Two keys, "power" and "zero", work a hand tool used with dusty fingers. Design the piece that carries both, returns them and closes their switches.

Heights count from the circuit board's top face; x and y from the tool's pivot.

- Open copper combs lie on the board at (-20.2, ±3.8). Each is bridged by a bought conductive pill, 1.8 mm across and 0.4 mm thick.
- The housing's outer face is at 4.9 mm. Its two bow-shaped openings are 6.0 x 2.6 mm, centred on (-20.3, ±4.1). Their long axes lie 10° off y, so that the straight sides face the pivot.
- Two housing ribs, 18 mm long in y, come down to 0.9 mm. They cover x = -23.85 to -22.85 and -17.3 to -16.3, and may hold the piece down.
- A lock knob's rim passes about 2.5 mm from the keys, so a fingertip can't reach far down beside it.

A light press of a few newtons must close a switch. We build 20,000 tools a year, one piece in each.

One silicone moulding does all three jobs: its mat holds, its webs spring and its stems are the keys. Compression moulding lets the pills be laid in the mould.

The mat is 7.4 x 16.4 mm and 1 mm thick. The ribs stop at 0.9 mm, so they squeeze its long edges by 0.1 mm and no fastener is needed.

Each stem is 5.6 x 2.2 mm, which leaves 0.2 mm all round in its opening. It stands 1.3 mm above the housing, because the knob keeps a finger from following a flush key down.

Under each stem a hollow leaves a sloping web about 0.5 mm thick, which returns the key. The pill hangs 0.5 mm above the board. The rubber stem gives too, so the top sinks an estimated 0.85 to 1.15 mm, at about 2.7 N; this is to be tested. A groove 1 mm wide and 0.3 mm high joins the hollows and vents them, so trapped air doesn't resist the press.

CAD program (CadQuery, mm):

```python
"""Keypad."""

import cadquery as cq

BODY_H = 11.5
BOARD_Z = 5.8
BOARD_T = 0.8
BOARD_TOP = BOARD_Z + BOARD_T
BUTTON_ARC, BUTTON_R = [(-19.8, 0.5), (-21.4, 4), (-18.6, 7.4)], 0.7
PILL_X, PILL_Y, PILL_D, PILL_T, BUTTON_TRAVEL, BUTTON_PROUD = -20.2, 3.8, 1.8, 0.4, 0.5, 1.3
MAT_X = -20
MAT_L = 7.4
MAT_W = 16.4
MAT_T = 1
DOME_H = 1.5
VENT_W = 1
VENT_H = 0.3


def button_outline(grow=0):
    outline = (
        cq.Sketch()
        .arc(*BUTTON_ARC)
        .segment(BUTTON_ARC[2], BUTTON_ARC[0])
        .assemble()
        .vertices()
        .fillet(BUTTON_R)
        .reset()
    )
    if grow:
        outline = outline.wires().offset(grow).reset().clean()
    return outline


def keypad_domes():
    """The hollows under the keys, which leave the webs that return them, and the groove that vents them."""
    domes = (
        cq.Workplane("XY")
        .placeSketch(button_outline(0.6))
        .extrude(DOME_H, taper=22)
        .mirror("XZ", union=True)
    )
    vent = cq.Workplane("XY", origin=(PILL_X, 0, 0)).box(
        VENT_W, MAT_W, VENT_H, centered=(True, True, False)
    )
    return domes.union(vent)


mat = (
    cq.Workplane("XY", origin=(MAT_X, 0, 0))
    .rect(MAT_L, MAT_W)
    .extrude(MAT_T)
    .edges("|Z")
    .fillet(1.5)
)
keys = (
    cq.Workplane("XY")
    .placeSketch(button_outline())
    .extrude(BODY_H + BUTTON_PROUD - BOARD_TOP)
    .faces(">Z")
    .edges()
    .fillet(0.5)
    .mirror("XZ", union=True)
)
webs = (
    cq.Workplane("XY", origin=(0, 0, MAT_T))
    .placeSketch(button_outline(0.85))
    .extrude(DOME_H - 0.3, taper=33)
    .mirror("XZ", union=True)
)
pills = (
    cq.Workplane("XY", origin=(PILL_X, 0, BUTTON_TRAVEL + PILL_T))
    .pushPoints([(0, s * PILL_Y) for s in (-1, 1)])
    .circle(PILL_D / 2)
    .extrude(DOME_H)
)

result = mat.union(keys).union(webs).cut(keypad_domes()).union(pills)
```
